Balls of 40 mm fall from a hopper into a well, where a turning wheel carries them round and pushes them out in single file. Design the well and its way out; 3,000 a year.

Datum: the wheel's axis, z = 0 on the steel deck below. The wheel turns from x towards y.

- Deck: M3 threads 77 mm from the axis, at 135°, 215° and 320°.
- Wheel: radius 66, between z = 26.5 and 40. It holds balls 46 mm from the axis. Its hub and the motor's screw heads need a radius of 23.5 at deck level, but only 17 towards x.
- Exit: a duct of 43.6 mm bore starts at x = 46, y = 135, with its axis at z = 24, running along y. Its feet are screwed down at x = 14 and 78, y = 127, z = 24.
- Lid and hopper: they rest at z = 45.5, with 2.9 mm tapping screws 75.5 mm from the axis at 92°, 244° and 272°, and at x = 16 and 76, y = 105.
- Index switch: its tab is screwed at x = -82, z = 30.5, and its nose reaches to x = -69.
- Push on the balls: up to 25 N.

A round well of about 67.5 mm radius runs at a tangent into a straight channel, so a ball leaves the wheel without changing direction. The channel is 42.4 mm wide at its floor. The floor is 2.5 mm thick, 0.3 mm above the bottom of the duct's bore, so balls step down and not up.

Where the channel opens from the well, its inner wall would stop and the wheel could carry balls past. A 2.6 mm stripper therefore continues that wall under the wheel. It rises to z = 25.5, which is 3 mm above the balls' middle and 1 mm below the wheel.

All this, with eight screw posts at three heights, suits one ABS moulding that draws straight up. Walls lean 0.6°. Each post is cored from below and tied to the wall by a 2.2 mm rib. A slot in the rim lets the switch's nose through, and the floor is open round the hub and motor screws.

CAD program (FreeCAD, mm):

```python
"""Feed housing. The well in which the feed wheel turns, with the channel to the exit duct."""

import math
import FreeCAD as App
import Part
from FreeCAD import Vector

THIN = 2.5
DRAFT = 1
SCREW_PILOT = 2.3
SCREW_BOSS = 7
FEED_Y = -225
POCKET_R = 46
FEED_R = 67.5
FEED_H = 45.5
CHANNEL_TURN = math.degrees(math.asin(POCKET_R / -FEED_Y))  # the housing stands turned by so much under the hopper
CHANNEL_END, DUCT_H, STRIPPER_H, EAR_T = 135, 24, 23, 4.2
FEED_EARS = [(77 * math.cos(math.radians(a)), 77 * math.sin(math.radians(a))) for a in (135, 215, 320)]
BOWL_SCREWS = [(75.5 * math.cos(math.radians(a - CHANNEL_TURN)), 75.5 * math.sin(math.radians(a - CHANNEL_TURN))) for a in (104, 256, 284)]
LID_SCREWS = [(POCKET_R + s * 30, 105) for s in (-1, 1)]
BEND_SCREWS = [(POCKET_R + s * 32, 127) for s in (-1, 1)]
INDEX_AT, INDEX_H = (-82, 0), 30.5
PZ = Vector(0, 0, 1)
NZ = Vector(0, 0, -1)


def tan(degrees):
    return math.tan(math.radians(degrees))


def polar(r, degrees):
    return r * math.cos(math.radians(degrees)), r * math.sin(math.radians(degrees))


def line(a, b):
    return Part.LineSegment(a, b).toShape()


def arc(a, b, c):
    return Part.Arc(a, b, c).toShape()


def outline(points, z, inset=0):
    """A closed convex outline, counterclockwise through (x, y) or (x, y, corner radius), drawn in by the inset."""
    corners = []
    for i, p in enumerate(points):
        before, after = points[i - 1], points[(i + 1) % len(points)]
        a = Vector(before[1] - p[1], p[0] - before[0], 0).normalize()
        b = Vector(p[1] - after[1], after[0] - p[0], 0).normalize()
        inward = (a + b) * (1 / (1 + a.dot(b)))
        at = Vector(p[0], p[1], z)
        if len(p) == 3:
            centre, r = at + inward * p[2], p[2] - inset
            corners.append((centre - a * r, centre - (a + b).normalize() * r, centre - b * r))
        else:
            corners.append((at + inward * inset,))
    edges = []
    for i, corner in enumerate(corners):
        if len(corner) == 3:
            edges.append(arc(*corner))
        edges.append(line(corner[-1], corners[(i + 1) % len(corners)][0]))
    return Part.Wire(edges)


def rect(u0, u1, v0, v1):
    return (u0, v0), (u1, v0), (u1, v1), (u0, v1)


def upright(points, z0, z1, draft=DRAFT):
    """An (x, y) outline drawn from z0 to z1; it narrows by the draft as it goes."""
    return Part.makeLoft([outline(points, z0), outline(points, z1, (z1 - z0) * tan(draft))], True, True)


def pin(at, way, d, length, draft=DRAFT):
    """A boss, peg or cored hole: d across at its root, narrowing by the draft."""
    return Part.makeCone(d / 2, d / 2 - length * tan(draft), length, Vector(*at), way)


def slot(start, end, width, high, draft=DRAFT):
    """A round-ended bar standing on z = 0, between the centres of its ends."""
    wires = []
    for z in (0, high):
        p, q = Vector(start[0], start[1], z), Vector(end[0], end[1], z)
        along = (q - p).normalize() * (width / 2 - z * tan(draft))
        side = Vector(-along.y, along.x, 0)
        wires.append(Part.Wire([
            line(p - side, q - side),
            arc(q - side, q + along, q + side),
            line(q + side, p + side),
            arc(p + side, p - along, p - side),
        ]))
    return Part.makeLoft(wires, True, True)


def feed_plan(out, z):
    """The feed wheel's well and the channel that leaves it at a tangent."""
    r = FEED_R + out
    left = 2 * POCKET_R - r
    end = CHANNEL_END + 10
    # the rounding between the well and the channel's wall
    round_r = 4.5 - out
    cx = left - round_r
    cy = math.sqrt((r + round_r) ** 2 - cx ** 2)
    turn = math.degrees(math.atan2(cy, cx))
    centre = Vector(cx, cy, z)
    on_wall = Vector(left, cy, z)
    on_well = Vector(*polar(r, turn), z)
    return Part.Wire([
        line(Vector(r, 0, z), Vector(r, end, z)),
        line(Vector(r, end, z), Vector(left, end, z)),
        line(Vector(left, end, z), on_wall),
        arc(on_wall, centre + Vector(*polar(round_r, (turn - 180) / 2), 0), on_well),
        arc(on_well, Vector(*polar(r, (turn + 360) / 2), z), Vector(r, 0, z)),
    ])


def feed_post(x, y, high, toward):
    """A screw post outside the housing's wall, tied to it by a rib."""
    post = pin((x, y, 0), PZ, SCREW_BOSS + 0.6, high, 0.5)
    post = post.fuse(slot((x, y), toward, 2.2, high - 1, 0.5))
    post = post.cut(pin((x, y, high), NZ, SCREW_PILOT + 0.1, 11, 0.6))
    post = post.cut(pin((x, y, 0), PZ, 4, high - 12.5, 0.5))
    return post.removeSplitter()


def on_ring(x, y):
    return polar(FEED_R + 1.6, math.degrees(math.atan2(y, x)))


def on_channel(x, y):
    return POCKET_R + math.copysign(FEED_R - POCKET_R + 1.6, x - POCKET_R), y


growth = FEED_H * tan(0.6)
housing = Part.makeLoft([feed_plan(THIN + 0.6, 0), feed_plan(THIN + 0.6 - growth, FEED_H)], True, True)
posts = [feed_post(x, y, FEED_H, on_ring(x, y)) for x, y in BOWL_SCREWS]
posts += [feed_post(x, y, FEED_H, on_channel(x, y)) for x, y in LID_SCREWS]
posts += [feed_post(x, y, DUCT_H, on_channel(x, y)) for x, y in BEND_SCREWS]
posts.append(feed_post(*INDEX_AT, INDEX_H, on_ring(*INDEX_AT)))
ears = [slot((0.8 * x, 0.8 * y), (x, y), 12, EAR_T) for x, y in FEED_EARS]
housing = housing.multiFuse(posts + ears).removeSplitter()
housing = housing.cut(Part.makeLoft([feed_plan(-0.3, THIN), feed_plan(-0.3 + growth, THIN + FEED_H)], True, True))

x = 2 * POCKET_R - FEED_R + 0.1  # the stripper carries the channel's wall on under the wheel, and reaches above the balls' middle
stripper = upright([(x - 2.6, -6, 0.6), (x - 1.3, -6, 0.6), (x, 2), (x, FEED_R + 1), (x - 2.6, FEED_R + 1)], THIN - 1, THIN + STRIPPER_H, 0.6)
housing = housing.fuse(stripper).removeSplitter()
housing = housing.cut(upright(rect(-FEED_R - 8, 3 - FEED_R, -5, 5), INDEX_H, FEED_H + 1, -DRAFT))
housing = housing.cut(upright(rect(0, 100, CHANNEL_END - 0.2, CHANNEL_END + 20), -1, FEED_H + 1, -0.5))

opening = pin((0, 0, 0), PZ, 48, EAR_T, -0.6).common(upright(rect(-30, x - 3.1, -30, 30), 0, EAR_T, -0.6))
housing = housing.cut(opening)
for ear_x, ear_y in FEED_EARS:
    housing = housing.cut(pin((ear_x, ear_y, 0), PZ, 3.4, EAR_T, -0.6))

result = housing.removeSplitter()
Part.show(result)
```
